- Drives a toothed belt from a servo motor, at 3:1 down to a pulley with 72 teeth.
- Datum: the motor's flange face.
- Shaft: 19 mm, ending at 58 mm. Its key is 6 mm wide, stands 2.5 mm proud and lies from 22.5 to 47.5 mm, with round ends.
- Belt: 5M profile, 15 mm wide, running from 20.75 to 35.75 mm.
- Two separate side flanges, 32 mm bore and 2 mm thick, are pressed on beside the teeth to guide the belt.
- Torque 5.4 N m, peak 13.8 N m, reversing; 1,800 rpm.
- It must not creep along the shaft.
- Dry, under a cover. 100 a year.

Three to one against 72 teeth means 24 teeth, which makes 37.1 mm over the tips. The toothed part is 16.5 mm wide and gives the belt 0.75 mm on each side.

The groove floors lie at 32.7 mm. I turn the flange seats just below that, to 32.05, so that a flange slides up to the teeth and presses on by 0.05 mm. A 31.5 mm hub beyond the outer flange carries an M5 set screw, opposite the key, against creep.

At the peak the key pushes with 13.8 / 0.0095 = 1,450 N. On 2.5 × 19 mm that is 31 MPa. Only 3.4 mm of wall remains between the keyway's corners and the flange seat, and few teeth share the wear, so I use C45 steel.

It is turned from bar. The grooves are milled round the finished bore, so that they run true to it, and the keyway is broached.

The part in CadQuery (millimetres):

```python
"""Motor pulley.

z = 0 is the end of the teeth toward the motor, 20 mm out from the motor's flange face; z points away from the motor.
"""

from math import cos, hypot, pi, radians, sin
import cadquery as cq

BREAK = 0.5
BELT_PITCH = 5
BELT_LINE = 1.14
SMALL_TEETH = 24
PULLEY_W = 16.5
PULLEY_HUB = 13.5
PULLEY_LENGTH = PULLEY_W + PULLEY_HUB
BELT_GROOVE, GROOVE_FLARE, TIP_R = (3.2, 2.2), 6, 0.5  # 5M: width and depth, degrees of each flank, radius of the tips
SMALL_HUB = 31.5
FLANGE_BORE = 32
FLANGE_T = 2
FLANGE_FIT = 0.05
MOTOR_KEY = (6, 6, 25, 3.5, 2.8)
MOTOR_SHAFT = (19, 58)


def polar(r, angle):
    return r * cos(radians(angle)), r * sin(radians(angle))


def turned(*points):
    """A profile of (radius, z), revolved about z."""
    return cq.Workplane("XZ").polyline(points).close().revolve(360, (0, 0, 0), (0, 1, 0))


def pulley_rim(teeth):
    """5M grooves: a round floor, flared flanks and rounded tips."""
    r, (width, deep) = (BELT_PITCH * teeth / pi - BELT_LINE) / 2, BELT_GROOVE
    foot = cq.Vector(width / 2 - deep, 0) + cq.Vector(*polar(width / 2, 90 + GROOVE_FLARE))
    mouth = foot + cq.Vector(*polar(deep, GROOVE_FLARE))
    groove = (
        cq.Workplane("XY")
        .moveTo(foot.x, foot.y)
        .threePointArc((-deep, 0), (foot.x, -foot.y))
        .lineTo(mouth.x, -mouth.y)
        .lineTo(mouth.x, mouth.y)
        .close()
        .extrude(PULLEY_W)
        .val()
    )
    grooves = cq.Workplane("XY").polarArray(r, 0, 360, teeth).eachpoint(lambda loc: groove.moved(loc))
    return (
        cq.Workplane("XY")
        .circle(r)
        .extrude(PULLEY_W)
        .cut(grooves)
        .edges("|Z")
        .filter(lambda e: hypot(e.Center().x, e.Center().y) > r - 0.01)
        .fillet(TIP_R)
    )


def pulley_bore(hub_d, bore, key, start=0):
    """A keyed bore, and a set screw opposite the key."""
    r = bore / 2
    hole = turned((0, start), (r + BREAK, start), (r, start + BREAK), (r, PULLEY_LENGTH - BREAK), (r + BREAK, PULLEY_LENGTH), (0, PULLEY_LENGTH))
    keyway = cq.Workplane("XY", origin=(0, 0, start)).box(r + key[4], key[0], PULLEY_LENGTH - start, centered=(False, True, False))
    set_screw = cq.Workplane("YZ", origin=(-hub_d / 2, 0, PULLEY_LENGTH - 5)).circle(5 / 2).extrude(hub_d / 2)
    return hole.union(keyway).union(set_screw)


seat, hub = (FLANGE_BORE + FLANGE_FIT) / 2, SMALL_HUB / 2
core = turned(
    (0, -FLANGE_T),
    (seat - 0.3, -FLANGE_T),
    (seat, -FLANGE_T + 0.3),
    (seat, PULLEY_W + FLANGE_T),
    (hub, PULLEY_W + FLANGE_T + 1),
    (hub, PULLEY_LENGTH - BREAK),
    (hub - BREAK, PULLEY_LENGTH),
    (0, PULLEY_LENGTH),
)

result = (
    pulley_rim(SMALL_TEETH)
    .union(core)
    .cut(pulley_bore(SMALL_HUB, MOTOR_SHAFT[0], MOTOR_KEY, -FLANGE_T))
)
```
